- Moves two legs of a toy spider together. The legs hang free and carry nothing.
- Datum: centre of the crank pin; u forward, v up, w outward from the crank's face.
- Crank pin: 3.4 mm across, 2.5 mm throw, full turns at 500 rpm.
- Fixed guide pin, also 3.4 mm, on average at u = 32.8, v = 5.6.
- On both pins 2.3 mm of length is free between the face and a 5 mm washer.
- The left front link swings in the same plane, under this part. Measured from the crank's axle, it reaches back to u = 12.6, and below this part it rises to v = 2 as far forward as u = 33, and to 1.2 beyond.
- The legs' sockets are 6 mm deep, flat below and round above. They are 3.68 wide and 4.28 high at the bottom, 3.83 and 4.43 at the mouth. Middles at u = 8 and 40.2, undersides at v = 2.16 and 2.46 at the bottom and 0.07 lower at the mouth, mouths at w = 3.85.
- Running load is under 0.1 N. Knocks on toes almost 60 mm out should bend the part, not break it.
- 100,000 a year.

One flat bar can do the whole job: a round eye on the crank and a slot on the guide. As the crank turns, the guide travels 2.5 mm each way along the slot, which is 5.4 mm between end centres and leaves a little spare. Eye and slot are 3.5 mm wide, for 0.1 mm of play.

Nylon is tough when a leg is knocked and slides on the pins without bushes. The bar is 2.2 mm thick, so it keeps 0.1 mm of end play under the washers; less play would risk binding, more would let the toes sag. It is 3.2 mm wide over its middle, 4.2 toward each peg, and 6 round the eye and slot. It climbs to the guide's height within 8 mm of the eye, because a straight bar would strike the front link.

Two pegs, 3.6 by 4.2 mm at the tip and drafted like the sockets, stand on pads and bottom in the sockets, with 0.04 mm a side for glue. Their flat underside stops a leg from turning while the glue sets. Everything points one way, so a plain two-part mould makes it.

The part in CadQuery (millimetres):

```python
"""Left rear link, with its crank eye at the origin.

x points backward, so x = -u; y is v; z = 0 is the inner face, at w = 0.05.
"""

import math
import cadquery as cq

DRAFT = 0.7  # degrees, on the pegs
LEG_ROOT_X = 19
LEGS = {  # the root's y; its socket's floor and depth
    2: dict(y=-10.2, socket=9.5, deep=6),
    4: dict(y=22, socket=9.2, deep=6),
}
PEG = (3.6, 4.2)
AXLE_Y, AXLE_Z, THROW = 30, 7, 2.5  # the cranks' axles
CRANK_FACE_X = 15.15
LINK_T, LINK_BAR, LINK_EYE = 2.2, 3.2, 6
REAR_GUIDE = (-2.8, 12.6)  # y, z of the boss that guides the rear link
PIVOT_D, PIVOT_PLAY = 3.4, 0.1  # links run on moulded bosses, under washer-head screws; this end play lets a foot sag 1.2
LINK_X = CRANK_FACE_X + PIVOT_PLAY / 2


def lean(height, draft=DRAFT):
    """How far a drafted wall leans over a height."""
    return abs(height) * math.tan(math.radians(draft))


def belt(a, b, wide):
    """A round-ended bar from a to b."""
    middle = ((a[0] + b[0]) / 2, (a[1] + b[1]) / 2)
    angle = math.degrees(math.atan2(b[1] - a[1], b[0] - a[0]))
    return cq.Workplane("XY", origin=(*middle, 0)).slot2D(math.dist(a, b) + wide, wide, angle).extrude(LINK_T)


def peg(x, y, *stations):
    """A bar with a flat underside and a round top, along z through stations (distance, how much larger than the peg's tip)."""
    sections = []
    for along, more in stations:
        r, middle = PEG[0] / 2 + more, PEG[1] - PEG[0] / 2
        section = (
            cq.Workplane("XY", origin=(x, y, along))
            .moveTo(-r, middle)
            .lineTo(-r, -more)
            .lineTo(r, -more)
            .lineTo(r, middle)
            .threePointArc((0, middle + r), (-r, middle))
            .close()
        )
        sections.append(section.val())
    return cq.Workplane(obj=cq.Solid.makeLoft(sections, True))


def link_plate(axle_y, guide, numbers, knee):
    """A bar with its crank eye at the origin, a slot for its guide and a pad under each peg."""
    slot, hole = (guide[0] - axle_y, guide[1] - AXLE_Z), PIVOT_D + PIVOT_PLAY
    near, far = ((LEGS[n]["y"] - axle_y, LEGS[n]["socket"] - AXLE_Z + PEG[1] / 2) for n in numbers)
    bend = (knee, slot[1])
    plate = cq.Workplane("XY").circle(LINK_EYE / 2).extrude(LINK_T)
    for a, b, wide in (((0, 0), bend, LINK_BAR), (bend, slot, LINK_BAR), ((0, 0), near, PEG[1]), (far, slot, PEG[1])):
        plate = plate.union(belt(a, b, wide))
    pads = (
        cq.Workplane("XY")
        .pushPoints([near, far])
        .rect(PEG[0] + 0.8, PEG[1] + 0.4)
        .extrude(LINK_T)
        .edges("|Z")
        .fillet(0.3)
    )
    guide_eye = cq.Workplane("XY").pushPoints([slot]).slot2D(2 * THROW + 0.4 + LINK_EYE, LINK_EYE).extrude(LINK_T)
    guide_slot = cq.Workplane("XY").pushPoints([slot]).slot2D(2 * THROW + 0.4 + hole, hole).extrude(LINK_T)
    crank_hole = cq.Workplane("XY").circle(hole / 2).extrude(LINK_T)
    return plate.union(pads).union(guide_eye).cut(guide_slot).cut(crank_hole)


numbers = (4, 2)
bar = link_plate(AXLE_Y, REAR_GUIDE, numbers, -8)
for sizes in (LEGS[n] for n in numbers):
    tip = LEG_ROOT_X + sizes["deep"] - LINK_X
    bar = bar.union(
        peg(sizes["y"] - AXLE_Y, sizes["socket"] - AXLE_Z, (LINK_T, lean(tip - LINK_T)), (tip - 0.4, 0), (tip, -0.4))
    )

result = bar
```
